A thin brass frame covers the edge of the drawer opening in a porcelain jar. It needs one fixing near its peak, through the jar's wall.

Measured inward from the frame's outer face: frame 0.8 mm with a 3.2 mm hole, porcelain 4 mm with a 4 mm hole, a soft washer of 0.5 mm, then a standard M3 nut 2.4 mm high. A grounds tube stands about 10 mm behind the inner face of the wall. The nut can be reached only from inside the jar. Outside, the fixing should look plain, with nothing for a screwdriver, and must match the polished brass.

The load is small: the frame is held flat while the drawer is pulled open with a few newtons. Allow for 1,000 a year.

With no tool allowed outside, the bolt must not turn while the nut is tightened. I solder its head to the frame, so a plain round head is enough. It is 5.4 mm across and 1.2 mm high, and covers the 3.2 mm hole.

The stack under the head is 0.8 + 4 + 0.5 + 2.4 = 7.7 mm. A 9 mm shank passes the nut by 1.3 mm and ends about 4 mm behind the wall, well short of the tube. The 3 mm shank has 0.5 mm of room all round in the porcelain, so it does not press on the edge of the hole. Its end is chamfered to start the nut.

It is turned from C260 brass bar and polished to match the frame.

CAD program (OpenSCAD, mm):

```openscad
// Surround bolt.

$fn = 96;

M3 = 3;
EDGE_BREAK = 0.4;
BOLT_HEAD_D = 5.4;
BOLT_HEAD_T = 1.2;
BOLT_L = 9;

module surround_bolt() {
    rotate_extrude()
        polygon([
            [0, -BOLT_L],
            [M3 / 2 - EDGE_BREAK, -BOLT_L],
            [M3 / 2, -BOLT_L + EDGE_BREAK],
            [M3 / 2, 0],
            [BOLT_HEAD_D / 2, 0],
            [BOLT_HEAD_D / 2, BOLT_HEAD_T],
            [0, BOLT_HEAD_T],
        ]);
}

surround_bolt();
```
